Design the shelf that carries the flight controller above the power board of a spraying drone.

Take the middle of the board as datum. Four M3 threaded pillars stand at x and y = ±33 mm, 8 mm above the board. The controller is 44 mm wide in x, 62 mm long in y and weighs 60 g. It is held by two strips of foam tape, each 9 × 36 mm, centred at x = ±14 with their length along y. Upright plugs round the board leave a space of 80 × 92 mm for the shelf.

The board below is bare in places and carries up to 50 V. A hard landing loads the shelf with three times the controller's weight, about 2 N. The rotors shake it at about 48 Hz, in damp air. Yearly need: 400.

With live copper 8 mm below, the shelf should not conduct, so a metal plate is out. I choose 2 mm phenolic laminate. It is stiff enough for 2 N over a 66 mm span and can be routed from sheet without a tool of its own, which suits 400 a year.

The body is 76 mm square. That puts the pillar holes 5 mm from the edges and leaves 3.3 mm of laminate outside each 3.4 mm hole. Between the corners both ends run out further, to 88 mm overall, with rounded corners. All of it stays inside the space between the plugs.

The middle is left whole, so both tape strips stick over their full length. The controller's sides stand 11 mm inside the hole centres, which leaves room for the screw heads.

The part in CadQuery (millimetres):

```python
"""Board cover. The origin is in the middle of its underside, 8 mm above the board."""

import cadquery as cq

CLEAR = {3: 3.4, 4: 4.5, 5: 5.5}
BOARD_POSTS = [(x, y) for x in (-33, 33) for y in (-33, 33)]
COVER_PLAN = [(0, -44, 0), (22, -44, 5), (27, -38, 6), (38, -38, 5), (38, 38, 5), (27, 38, 6), (22, 44, 5), (0, 44, 0)]
COVER_T = 2


def symmetric(half, thickness):
    """The plate whose right half is given by corners (x, y, radius)."""
    plate = (
        cq.Workplane("XY")
        .polyline([c[:2] for c in half])
        .close()
        .extrude(thickness)
        .mirror("YZ", union=True)
    )
    for radius in sorted({c[2] for c in half if c[2]}):
        xs = {c[0] for c in half if c[2] == radius}
        plate = (
            plate.edges("|Z")
            .filter(lambda e: any(abs(abs(e.Center().x) - x) < 1e-4 for x in xs))
            .fillet(radius)
        )
    return plate


plan = COVER_PLAN
thickness = COVER_T
hole_d = CLEAR[3]

result = (
    symmetric(plan, thickness)
    .faces(">Z")
    .workplane(origin=(0, 0, thickness))
    .pushPoints(BOARD_POSTS)
    .hole(hole_d)
)
```
